Rear shell of a serving robot's head. It comes off to reach the electronics behind the face. Datum: head's middle, on the seam between the shells; x left, y back, z up.

- Seam outline, z/half-width: −111/14 −107/36 −95/58 −70/80 −34/93 8/97 45/93 80/76 101/47 110/7
- The front shell ends at y = −0.3; its last 2.5 mm is only 1.5 mm thick, flush outside.
- Bracket inside: rear face at y = 66, M3 threads at x = ±14, z = 0.
- Neck: oval, entering from below. It tapers from 104 × 102 mm, centred on y = 2, at z = −112 to 98 × 94 mm, centred on y = 0, at its top, z = −53.
- A coloured trim, 1.5 mm thick, is bonded flush into each side. Outline (y,z): 37,58 56,53 68,40 69,22 58,3 36,−8 35,−4 54,6 63,23 63,38 53,49 36,54
- Light knocks, daily wiping.
- 1,000 a year.

Two screws at the nape are all the bracket offers, so the seam has to hold itself in line. A tongue runs round the rim, 1.25 mm thick. It reaches 2.2 mm past the seam and slips inside the front shell's thin edge with 0.25 mm of play. The screws then only pull the shell forward.

The shell is injection-moulded ABS with a 3 mm wall, domed so that it opens straight back. Two wells lead the M3 screws down to 2.5 mm floors that bear on the bracket. The neck's opening is 105 mm across.

Each trim lies in a bed 1.5 mm deep with 0.3 mm round it. A shallow scoop leads to it. It is the skin itself turned by 1° about an upright line near the seam, so it deepens gently towards the trim. Beds and scoops face sideways, against the tool's opening, and two slides form them.

CAD program (FreeCAD, mm):

```python
"""Head back."""

import math
import FreeCAD as App
import Part
from FreeCAD import Vector

SIDES = (1, -1)  # left, right
WALL = 3.0
REBATE = 1.5
DRAFT = 1.5
SEAM = 0.3
CLEAR = {3: 3.4, 4: 4.5, 5: 5.5, 6: 6.6, 8: 9.0}
WELL_D = 11
WELL_WALL = 2
WELL_FLOOR = 2.5
HEAD = tuple((z, -w, w, front, back, 0, *full) for z, w, front, back, *full in (
    (-111, 14, -66, 8, 2.4, 2.0), (-107, 36, -92, 16, 2.6, 2.0), (-95, 58, -112, 34, 3.0, 2.0), (-70, 80, -124, 68, 3.3, 2.1),
    (-34, 93, -127, 106, 3.3, 2.4), (8, 97, -124, 124, 3.3, 2.6), (45, 93, -118, 128, 3.2, 2.8), (80, 76, -103, 120, 2.9, 2.9),
    (101, 47, -70, 84, 2.5, 2.5), (110, 7, -10, 11, 2.1, 2.0)))
LIP = 2.5
NECK = ((1205, 24, 71, 67, 0), (1278, 32, 52, 51, 10))  # height, y, half width, half depth, slope; height and y count from the robot's datum, where the head's middle is at y = 30, height 1390
EAR = ((37, 58), (56, 53), (68, 40), (69, 22), (58, 3), (36, -8), (35, -4), (54, 6), (63, 23), (63, 38), (53, 49), (36, 54))  # y, z
SCOOP, SCOOP_HINGE, SCOOP_SLOPE = ((-3, 57), (37, 56), (54, 51), (65, 39), (66, 22), (56, 4), (36, -6), (-3, -28)), (97, -10), 1  # it deepens toward the ear trim


def both(*spots):
    """Each spot and its twin on the other side."""
    return [(side * x, *rest) for x, *rest in spots for side in SIDES]


NAPE_Y = 66
NAPE_WELLS = both((14, 0))

UP = Vector(0, 0, 1)
BACK = Vector(0, 1, 0)


def accumulate(steps):
    """The running total of the steps, from 0."""
    run = [0]
    for step in steps:
        run.append(run[-1] + step)
    return run


def bisect(keys, key):
    """How many of the sorted keys are not past this one."""
    low, high = 0, len(keys)
    while low < high:
        middle = (low + high) // 2
        if key < keys[middle]:
            high = middle
        else:
            low = middle + 1
    return low


def between(keys, values, key):
    k = min(max(bisect(keys, key), 1), len(keys) - 1)
    return values[k - 1] + (values[k] - values[k - 1]) * (key - keys[k - 1]) / (keys[k] - keys[k - 1])


def spline(points, start, end, knots):
    """The cubic spline that passes the points at these knots, with the given derivatives at its ends."""
    n = len(points) - 1
    steps = [b - a for a, b in zip(knots, knots[1:])]
    rates = [(b - a) * (1 / h) for a, b, h in zip(points, points[1:], steps)]
    slopes, ratios = [start], [0]
    for i in range(1, n):
        g, h = steps[i - 1], steps[i]
        pivot = 2 * (g + h) - h * ratios[-1]
        slopes.append((rates[i - 1] * (3 * h) + rates[i] * (3 * g) - slopes[-1] * h) * (1 / pivot))
        ratios.append(g / pivot)
    slopes.append(end)
    for i in range(n - 1, 0, -1):
        slopes[i] = slopes[i] - slopes[i + 1] * ratios[i]

    poles = [points[0], points[0] + start * (steps[0] / 3)]
    for i in range(1, n):
        g, h = steps[i - 1], steps[i]
        a = points[i] + slopes[i] * (h / 3)
        b = points[i + 1] - slopes[i + 1] * (h / 3)
        poles.append(a + (a - b) * (g / h))
    poles += [points[n] - end * (steps[-1] / 3), points[n]]

    result = Part.BSplineCurve()
    result.buildFromPolesMultsKnots(poles, [4] + [1] * (n - 1) + [4], [float(k) for k in knots], False, 3)
    return result


def section(z, x0, x1, front, back, mid, n_front, n_back):
    """The outline at height z: two superellipses that meet at y = mid and lean in from there by the draft."""
    x, half, edges = (x0 + x1) / 2, (x1 - x0) / 2, []
    for deep, power in ((front - mid, n_front), (back - mid, n_back)):
        lean = min(math.tan(math.radians(DRAFT)) * abs(deep), 0.6 * half)
        turns = [k * math.pi / 200 for k in range(201)]
        rise = [math.sin(t) ** (2 / power) if 0 < k < 200 else 0 for k, t in enumerate(turns)]
        fine = [complex(x + (half - lean * r) * math.copysign(abs(math.cos(t)) ** (2 / power), math.cos(t)), mid + deep * r) for t, r in zip(turns, rise)]
        run = accumulate(abs(b - a) for a, b in zip(fine, fine[1:]))
        points = [between(run, fine, run[-1] * k / 14) for k in range(15)]
        start, end = [Vector(-lean, way * deep, 0).normalize() * (run[-1] / 14) for way in SIDES]
        edges.append(spline([Vector(p.real, p.imag, z) for p in points], start, end, list(range(15))).toShape())
    return Part.Wire(edges)


def faired(rows):
    """Many rows at even steps, on curves that pass through the given ones and never overshoot them."""
    steps = [math.hypot(b[0] - a[0], max(abs(v - u) for u, v in zip(a[1:5], b[1:5]))) for a, b in zip(rows, rows[1:])]
    rates = [[(v - u) / h for u, v in zip(a, b)] for a, b, h in zip(rows, rows[1:], steps)]
    slopes = [rates[0], *([2 * p * q / (p + q) if p * q > 0 else 0 for p, q in zip(a, b)] for a, b in zip(rates, rates[1:])), rates[-1]]
    run, out = accumulate(steps), []
    for s in (run[-1] * i / 400 for i in range(400)):
        k = bisect(run, s) - 1
        t, h = (s - run[k]) / steps[k], steps[k]
        out.append([(1 + 2 * t) * (1 - t) ** 2 * a + t * (1 - t) ** 2 * h * p + t * t * (3 - 2 * t) * b + t * t * (t - 1) * h * q
                    for a, b, p, q in zip(rows[k], rows[k + 1], slopes[k], slopes[k + 1])])
    return [*out, rows[-1]]


def profile(rows, column, shift):
    line = [complex(r[0], r[column]) for r in rows]
    moved = [(a + b) / 2 + 1j * shift * (b - a) / abs(b - a) for a, b in zip(line, line[1:])]
    return [p.real for p in moved], [p.imag for p in moved]


def body(rows, depth=0.0):
    """The solid that lies so deep under the skin."""
    first, last = rows[0][0], rows[-1][0]
    fine = faired(rows)
    heights = [r[0] for r in fine]
    picked = [between(range(len(heights)), heights, (len(heights) - 1) * k / 29) for k in range(30)]
    profiles = [profile(fine, i, shift) for i, shift in enumerate((depth, -depth, depth, -depth, 0, 0, 0), 1)]
    sections = []
    for height in picked:
        z = between((first, last), (first + depth, last - depth), height)
        sections.append(section(z, *(between(keys, values, z) for keys, values in profiles)))
    return Part.makeLoft(sections, True, False, False, 8)


def slab(x=(-900, 900), y=(-900, 900), z=(-900, 1800)):
    return Part.makeBox(x[1] - x[0], y[1] - y[0], z[1] - z[0], Vector(x[0], y[0], z[0]))


def curve(points, x, grow=0.0):
    """A smooth closed outline through the points, grown outward, on the plane at x."""
    p = [complex(*q) for q in points]
    turn = math.copysign(1, sum((a.conjugate() * b).imag for a, b in zip(p, [*p[1:], p[0]])))
    ways = [(c - b) / abs(c - b) + (b - a) / abs(b - a) for a, b, c in zip([p[-1], *p], p, [*p[1:], p[0]])]
    p = [b - 1j * turn * grow * w / abs(w) for b, w in zip(p, ways)]
    p.append(p[0])
    knots = accumulate(abs(b - a) for a, b in zip(p, p[1:]))
    way = Vector(0, ways[0].real, ways[0].imag).normalize()
    loop = spline([Vector(x, q.real, q.imag) for q in p], way, way, knots)
    edge = loop.toShape()
    ends = [loop.FirstParameter, *(edge.getParameterByLength(edge.Length * k / 5) for k in range(1, 5)), loop.LastParameter]
    return Part.Wire([loop.toShape(a, b) for a, b in zip(ends, ends[1:])])


def along_x(outline, length):
    return Part.Face(outline).extrude(Vector(length, 0, 0))


def rod(d, start, way, length, draft=0.0):
    if draft:
        return Part.makeCone(d / 2, d / 2 + length * math.tan(math.radians(draft)), length, start, way)
    return Part.makeCylinder(d / 2, length, start, way)


def well(x, y, z, way, screw=4, d=WELL_D):
    """A screw well whose floor bears at y: its wall, and the room for the screw and the driver."""
    floor = Vector(x, y, z)
    room = rod(d, floor + way * WELL_FLOOR, way, 80, 1).fuse(rod(CLEAR.get(screw, screw), floor - way, way, 5))
    return rod(d + 2 * WELL_WALL, floor, way, 80, 1), room


def neck_opening():
    # the seam of the cylinder faces the front, clear of this half
    return rod(2 * NECK[1][2] + 1, Vector(0, 0, -130), UP, 75).rotated(Vector(0, 0, 0), UP, -90)


def ear_bed(side, grow=0.0):
    return along_x(curve(EAR, 60 * side, grow), 70 * side).cut(body(HEAD, REBATE))


def ear_recess(side):
    """The bed of the trim, and the scoop that leads to it."""
    x, y = SCOOP_HINGE
    floor = body(HEAD).rotated(Vector(side * x, y, 0), UP, side * SCOOP_SLOPE)
    outline = Part.makePolygon([Vector(60 * side, *p) for p in (*SCOOP, SCOOP[0])])
    return ear_bed(side, SEAM).fuse(along_x(outline, 70 * side).cut(floor))


tongue = body(HEAD, REBATE + 0.25).common(slab(y=(SEAM - LIP, 5)))
behind = slab(y=(-900, SEAM)).cut(tongue)
walls, rooms = zip(*(well(x, NAPE_Y, z, BACK, 3) for x, z in NAPE_WELLS))

hollow = body(HEAD, WALL).fuse(neck_opening()).fuse(behind)
for feature in walls:
    hollow = hollow.cut(feature)

part = body(HEAD).cut(hollow)
for feature in [*rooms, *(ear_recess(s) for s in SIDES)]:
    part = part.cut(feature)

result = part.removeSplitter()
Part.show(result)
```
